The fixed half of a rotary injection port, above a combustion tube. Datum: centre of its underside, z up.

- Shelf below: three M4 screws at radius 27, at 45°, 165° and 285°.
- Quartz tube, 20 mm across, at (0, 16), its top at z 6. A 20 x 2.5 O-ring seals it at the shelf, and it must be free to grow.
- Rotor above, its flat face at z 14.6. It rides on three loose seats, 12 mm across, at (0, 16), (16, 0) and (-16, -16). Their O-rings rest at z 11, and each bears 35 N.
- Pivot: M5 screw, 9.5 mm of thread, at the centre.
- A 3 m/s jet falls clear through (0, 16) into the tube; flush water leaves at (16, 0).
- Carrier gas, 0.3 bar, enters at +y by 1.6 mm tube; waste leaves at +x by 3.2 mm tube. Both use M6 flat-bottomed fittings, 8 mm deep.
- Posts leave room for 98 mm across.
- Hot, acid vapour. 250 a year.

Hot acid vapour and a gas seal point to stainless 316. Most of the piece is round, so it is turned as a disc, 73 mm across and 14 mm thick; the ports and pockets are then milled.

The top lies 0.6 mm below the rotor, which therefore touches only the seats. Their pockets are 12.1 mm wide and 3 mm deep, so the seats can float.

From below, a 20.6 mm bore takes the quartz tube with 0.3 mm a side. It ends 1.5 mm above the tube's top, and a 24 mm recess holds the O-ring. The tube can grow without touching metal.

The diameter follows from the gas port. Its 8 mm depth ends 28.5 mm from the centre, and the tube's bore reaches 26.3 mm, so 2.2 mm of metal remains.

Behind the fittings the holes narrow to 1 mm for gas and 2 mm for waste. Each tube butts on a shoulder and can't slide through. The gas hole opens just above the quartz tube's rim.

The part in CadQuery (millimetres):

```python
"""Port base. The rotor's nozzle stands over the waste hole, or a quarter turn on over the reactor, where its jet passes clear of the wall.
The centre of the underside lies at (0, 0, 301)."""

import cadquery as cq

PITCH = {2: 0.4, 3: 0.5, 4: 0.7, 5: 0.8, 6: 1, 8: 1.25}
REACTOR_Z = (37, 307)
REACTOR_WAY = 20.6
GLAND = (24, 3.15)
PORT_R = 16
PORT_BASE_Z = (301, 315)
PORT_BASE_D = 73
PORT_SEATS = [(0, PORT_R), (PORT_R, 0), (-PORT_R, -PORT_R)]
SEAT_POCKET = (12.1, 3)
JET_HOLE = 5
SIDE_PORTS = [((0, PORT_BASE_D / 2, REACTOR_Z[1] + 0.8), (0, -1, 0)), ((PORT_BASE_D / 2, 0, PORT_BASE_Z[0] + 6), (-1, 0, 0))]  # carrier gas and waste
SIDE_HOLES = [(1, 3), (2, 11)]  # diameter and length behind each port's floor; the tubes of 1.6 and 3.2 butt on that floor
PORT_DEPTH = 8
PORT_SCREWS = (27, 45, 360, 3)  # radius, first angle, sweep and count


def tapped(d, depth):
    """Blind threads, with the core hole running on under the tap."""
    screws = cq.Workplane("XY", origin=(0, 0, low)).polarArray(*PORT_SCREWS)
    core = screws.circle(round(d - PITCH[d], 1) / 2).extrude(depth + 2 * PITCH[d])
    thread = cq.Workplane("XY", origin=(0, 0, low)).polarArray(*PORT_SCREWS).circle(d / 2).extrude(depth)
    return core.union(thread)


def port(at, way, d, length):
    """A flat-bottomed M6 port for a flangeless tube nut, with the hole behind its floor."""
    plane = cq.Plane(origin=at, xDir=(0, 0, 1), normal=way)
    return (
        cq.Workplane(plane).circle(5 / 2).extrude(PORT_DEPTH)
        .union(cq.Workplane(plane).circle(6 / 2).extrude(PORT_DEPTH - 1.6))
        .union(cq.Workplane(plane).circle(d / 2).extrude(PORT_DEPTH + length))
    )


low, high = PORT_BASE_Z
part = (
    cq.Workplane("XY", origin=(0, 0, low))
    .circle(PORT_BASE_D / 2)
    .extrude(high - low)
    .edges("%CIRCLE")
    .chamfer(0.5)
)

# seats in the top
part = part.cut(
    cq.Workplane("XY", origin=(0, 0, high)).pushPoints(PORT_SEATS).circle(SEAT_POCKET[0] / 2).extrude(-SEAT_POCKET[1])
)

# the reactor's way, its gland and the jet hole over it
reactor = cq.Workplane("XY", origin=(0, PORT_R, low))
part = (
    part.cut(reactor.circle(JET_HOLE / 2).extrude(high - low))
    .cut(reactor.circle(REACTOR_WAY / 2).extrude(REACTOR_Z[1] + 1.5 - low))
    .cut(reactor.circle(GLAND[0] / 2).extrude(GLAND[1]))
)

# the waste hole, down to its side port
part = part.cut(
    cq.Workplane("XY", origin=(PORT_R, 0, high)).circle(JET_HOLE / 2).extrude(-(high - SIDE_PORTS[1][0][2] + 1.2))
)

# the centre hole and the screws
part = part.cut(cq.Workplane("XY", origin=(0, 0, low)).circle(5 / 2).extrude(high - low))
part = part.cut(tapped(4, 8))

for (at, way), (d, length) in zip(SIDE_PORTS, SIDE_HOLES):
    part = part.cut(port(at, way, d, length))

result = part
```
